- Bonds a mirror pane to the lip of the black plastic frame in front of it, and must not show.
- Datum: the pane's front face; outlines share one centre.
- Pane: 244 x 99.5 mm, with corner radii of 22 mm below and 21 mm above and end arcs of 212 mm.
- Lip's opening: 237.6 x 93.1 mm, following the pane's edge 3.2 mm inside it.
- The lip can be set 0.3 to 1 mm in front of the pane.
- Foam behind the pane presses it toward the lip with 20 N.
- At 80 C the frame grows 0.6 mm more than the pane at each end.
- Dry, dusty cab, down to -20 C.
- 30,000 a year.

A rigid glue would have to resist the 0.6 mm of slip between frame and pane, so the bond should give. I use double-sided acrylic foam tape, 0.5 mm thick, which takes the slip as 120% shear. At 0.3 mm that would be 200%; 1 mm would halve it but set the mirror deeper behind its lip. The shear at 80 C is still to be tested.

The tape is one closed ring, so it also keeps dust out. It runs flush with the pane's outer edge and stops 0.1 mm short of the opening. That alone does not hide it: at 80 C the lip's ends move out 0.6 mm, and up to 0.5 mm of tape then stands inside the opening. The tape must therefore be black, like the frame, so that what shows passes for the lip. The ring is a band 3.1 mm wide, just above the 3 mm that a steel-rule die cuts cleanly. The foam behind the pane presses on the bond and does not peel it.

The part in CadQuery (millimetres):

```python
"""Glass tape. Between the glass and the bezel's lip.

Z = 0 is the pane's front face and Z points to the lip; the outlines' centre is at X = 0, Y = 59.25.
"""

from math import asin, cos, radians, sin
import cadquery as cq

HEAD_L, HEAD_H, RIM_Y = 250, 112, 6.5
LOW_R, END_R, TOP_R = 25, 215, 24
RIM_W = 6.2
TAPE = 0.5
GLASS_INSET = 3


def on_arc(center, radius, angle):
    return center[0] + radius * cos(angle), center[1] + radius * sin(angle)


def outline(inset):
    """The mirror's outline: straight above and below, three tangent arcs at each end."""
    low, end = (HEAD_L / 2 - LOW_R, RIM_Y + LOW_R), (HEAD_L / 2 - END_R, RIM_Y + LOW_R)
    lean = asin((HEAD_H - TOP_R - low[1]) / (END_R - TOP_R))
    top = on_arc(end, END_R - TOP_R, lean)
    right = [
        on_arc(low, LOW_R - inset, radians(-90)),
        on_arc(low, LOW_R - inset, radians(-45)),
        on_arc(low, LOW_R - inset, 0),
        on_arc(end, END_R - inset, lean / 2),
        on_arc(end, END_R - inset, lean),
        on_arc(top, TOP_R - inset, (lean + radians(90)) / 2),
        on_arc(top, TOP_R - inset, radians(90)),
    ]
    left = [(-x, y) for x, y in reversed(right)]

    sketch = cq.Workplane("XY").moveTo(*left[-1])
    for side in (right, left):
        sketch = sketch.lineTo(*side[0])
        for middle, stop in zip(side[1::2], side[2::2]):
            sketch = sketch.threePointArc(middle, stop)
    return sketch.close()


tape = outline(GLASS_INSET).extrude(TAPE).cut(outline(RIM_W - 0.1).extrude(TAPE))

result = tape
```
